This is the rear magnetic half of a twelve-pole claw rotor. It takes flux from one ring coil and spreads it to six poles, which alternate with the six of the front half. Datum: the plane where the halves touch, rear positive.

- Stator bore 95.2, air gap 0.35.
- The coil's spool grips a 45 mm hub and, with its end cap, is held by a face at 14.5. Coil and cap need the space out to radius 38.4 there.
- The front half's inner face is at -14.5.
- The shaft has a 17.55 knurled seat, and a 26 mm collar that presses at 23.5 with 33 kN.
- A sheet fan with a 42.2 hole is welded on at 26.
- Two leads in 2.6 mm sleeves pass rearward on opposite sides and run inward under the fan.

It turns at 12,000 rpm, briefly 18,000, and carries 30 N·m. The finished rotor is balanced on this part. Yearly need: 100,000.

Low-carbon S235 carries flux well and forges easily. Hot forging gives the claws directly; turning then finishes the bore, hub, faces and outside.

The hub has 1,350 mm² of section. Six claw roots, 26 wide and 8.6 thick, nearly match it. Each claw tapers to 2.25 thick at -14.5, since flux leaves along its length. The 12° slope underneath also frees it from the die. At 12,000 rpm a 22 g claw puts about 45 MPa on its root, and 2.25 times that in a burst; a 1.5 fillet eases the corner.

On the disc's inner face only the spool's seat, out to radius 28, is turned. Beyond it the disc stays as forged, 0.7 deeper. A 42 mm boss, 1 high, centres the fan, and the recess inside it takes the collar. Two channels, 4 deep, carry the leads below the fan.

The rim keeps enough steel for 8 mm balancing holes. Two are drawn, as a rotor of nominal sizes needs them. The one at 56°, centred at 22.5, runs 0.5 out through the rear face; the fan has a gap there, so the drill clears it. Where the fan covers the rim, a hole is centred at 21, like the second, which leaves 1 of steel below the face.

The model, in FreeCAD:

```python
"""Rear pole."""

from math import cos, radians, sin, tan
import FreeCAD as App
import Part
from FreeCAD import Vector

pole_d, claws, claw_phase = 94.5, 6, 132
pole_r, claw_pitch = pole_d / 2, 360 / claws
back_z, bevel_z, bevel_r = 26, 17.5, 45.3
tip_z, tip_chamfer, tip_under_r = -14.5, 0.6, 45
disc_z, root_under_r, root_fillet = 14.5, 38.5, 1.5
hub_r, hub_fillet, pad_r, pad_h = 22.5, 1.2, 28, 0.7  # the turned seat of the bobbin
bore_d, bore_chamfer = 17.5, 0.6
boss_d, boss_z, recess_d, recess_z, recess_slope = 42, 27, 36, 23.5, 1
edge_bevel = 35
flanks = [  # z, half width of the claw, where its edge bevel starts, lean of the flank, bottom of the valley
    (-16, 2.8, 46.2, 20, 10), (-12.5, 5.2, 46, 20, 10), (disc_z, 13, 44.4, 4, 30),
    (bevel_z + 1, 13.7, 44.2, 2, 31.5), (24, 13.2, 44.2, 2, 30.8), (29, 11.4, 44, 2, 29)]
channel_w, channel_z, channel_r = 3.6, 22, (15.5, 36)  # takes a lead under the fan
balance_d, drill_point = 8, 118  # balancing holes: (r, angle, z) of the drill's point
rear_holes = [(42, 56, 22.5), (41.7, 232, 21)]  # the second evens out the first and the rear fan
lead_angle = claw_phase + 1.5 * claw_pitch

origin, z_axis = Vector(0, 0, 0), Vector(0, 0, 1)
diagonal = Vector(1, 1, 1)  # 120 degrees about it take X to Y, Y to Z and Z to X


def polar(r, angle, z=0):
    return Vector(r * cos(radians(angle)), r * sin(radians(angle)), z)


def rounded(*corners):
    """A polygon from (x, y) corners; a third number rounds that corner."""
    points = [Vector(c[0], c[1], 0) for c in corners]
    count = len(points)
    bends = []  # start, middle and end of each corner
    for i, corner in enumerate(corners):
        p = points[i]
        if len(corner) == 3:
            radius = corner[2]
            back = (points[i - 1] - p).normalize()
            ahead = (points[(i + 1) % count] - p).normalize()
            half = back.getAngle(ahead) / 2
            reach = radius / tan(half)
            middle = p + (back + ahead).normalize() * (radius / sin(half) - radius)
            bends.append((p + back * reach, middle, p + ahead * reach))
        else:
            bends.append((p, None, p))
    edges = []
    for i, (start, middle, end) in enumerate(bends):
        if middle is not None:
            edges.append(Part.Arc(start, middle, end).toShape())
        edges.append(Part.LineSegment(end, bends[(i + 1) % count][0]).toShape())
    return Part.Wire(edges)


def turned(*profile):
    """A body of revolution from (r, z) corners; a third number rounds that corner."""
    face = Part.Face(rounded(*profile)).rotated(origin, diagonal, 120)
    return face.revolve(origin, z_axis, 360)


def lead_channel():
    sections = []
    for z in (channel_z, boss_z + 2):
        grow = (z - channel_z) * tan(radians(9))
        x1, x2 = channel_r[0] - grow, channel_r[1] + grow
        y, radius = channel_w / 2 + grow, 1.5 + grow
        section = rounded((x1, -y, radius), (x2, -y, radius), (x2, y, radius), (x1, y, radius))
        sections.append(section.translated(Vector(0, 0, z)))
    channel = Part.makeLoft(sections, True, True)
    return channel.makeFillet(1, [e for e in channel.Edges if e.BoundBox.ZMax < channel_z + 0.1])


def pole_gaps():
    """What the forging dies leave open: the valleys between the claws, and two channels for the leads."""
    half = claw_pitch / 2
    sections = []
    for z, w, edge, lean, bottom in flanks:
        start = polar(edge, -half) + polar(w, 90 - half)
        side = [start + polar(reach, edge_bevel - 90 - half) for reach in (0, 9)]
        opening = radians(half - lean)
        apex = start.x + start.y / tan(opening)
        section = rounded((apex, 0, (bottom - apex) / (1 / sin(opening) - 1)), *[(p.x, p.y) for p in side],
                          (pole_d, 0), *[(p.x, -p.y) for p in side[::-1]])
        sections.append(section.translated(Vector(0, 0, z)))
    valley = Part.makeLoft(sections, True, True)
    valley = valley.cut(Part.makeCylinder(hub_r + 3.5, pole_d, Vector(0, 0, -pole_d / 2)))  # spares the hub
    channel = lead_channel()
    return (
        [valley.rotated(origin, z_axis, half + k * claw_pitch) for k in range(claws)]
        + [channel.rotated(origin, z_axis, lead_angle - claw_phase + a) for a in (0, 180)]
    )


under_claws = [(pad_r + pad_h, disc_z + pad_h), (root_under_r, disc_z + pad_h, root_fillet), (tip_under_r, tip_z)]

bore_r = bore_d / 2
pole = turned(
    (bore_r, bore_chamfer), (bore_r + bore_chamfer, 0), (hub_r, 0), (hub_r, disc_z, hub_fillet), (pad_r, disc_z), *under_claws,
    (pole_r - tip_chamfer, tip_z), (pole_r, tip_z + tip_chamfer), (pole_r, bevel_z), (bevel_r, back_z), (boss_d / 2, back_z), (boss_d / 2, boss_z),
    (recess_d / 2, boss_z), (recess_d / 2 - recess_slope, recess_z), (bore_r + bore_chamfer, recess_z), (bore_r, recess_z - bore_chamfer))
for gap in pole_gaps():
    pole = pole.cut(gap)

r = balance_d / 2
drill = turned((0, 0), (r, r / tan(radians(drill_point / 2))), (r, balance_d), (0, balance_d)).rotated(origin, diagonal, 120)
for tip_r, angle, z in rear_holes:
    pole = pole.cut(drill.translated(Vector(tip_r, 0, z)).rotated(origin, z_axis, angle))

result = pole
Part.show(result)
```
